An aluminium gripper finger presses on the smooth side of a plastic housing. It needs a facing that holds by friction and leaves no marks.

- The finger's flat face is 110 x 28 mm and sunk 2.5 mm below the plane of the jaw. The facing must not reach that plane.
- Force: 60 N, spread over a housing up to 100 mm long. The housing covers at least 20 mm of the face's height.
- No screws or clips may stand in the way of the housing.
- Traces of oil on the parts are normal.
- It wears and is replaced by the user, so it should be cheap. 400 a year go into new machines.

A plain rubber sheet, bonded to the finger, gives friction without any fastener in the gripping area. NBR is chosen because it stands the oil on the parts. The sheet is a non-marking grade, light in colour and filled with silica instead of carbon black, because the carbon black in common black sheet can rub off on the housing. It shows dirt sooner and may wear somewhat faster than black sheet, which is bearable in a cheap pad that the user replaces. The opposite finger's pad touches the same housing, so its designer is asked to use the same sheet.

The pad is 109 x 27 mm, which leaves a 0.5 mm rim of metal all round, so the rubber's edge doesn't overhang and peel. Corners have a 1 mm radius for the same reason.

At 1.5 mm thick it stays 1 mm inside the jaw's plane. The pressure is low: 60 N over 100 x 20 mm is 0.03 MPa, so a thin sheet hardly squashes and the grip stays well located. Die cutting from sheet makes new and spare pads with one simple knife.

CAD program (CadQuery, mm):

```python
"""Long pad, cut from light-coloured, non-marking NBR sheet without carbon black."""

import cadquery as cq

FINGER_L = 110
FINGER_STEP = 19
FINGER_HEIGHTS = (47, 37)
FINGER_PAD_T, FINGER_PAD_R, FINGER_PAD_RIM = 1.5, 1, 0.5


def finger_pad_size(height):
    return FINGER_L - 2 * FINGER_PAD_RIM, height - FINGER_STEP - 2 * FINGER_PAD_RIM


result = (
    cq.Workplane("XY")
    .box(*finger_pad_size(FINGER_HEIGHTS[0]), FINGER_PAD_T, centered=(True, True, False))
    .edges("|Z")
    .fillet(FINGER_PAD_R)
)
```
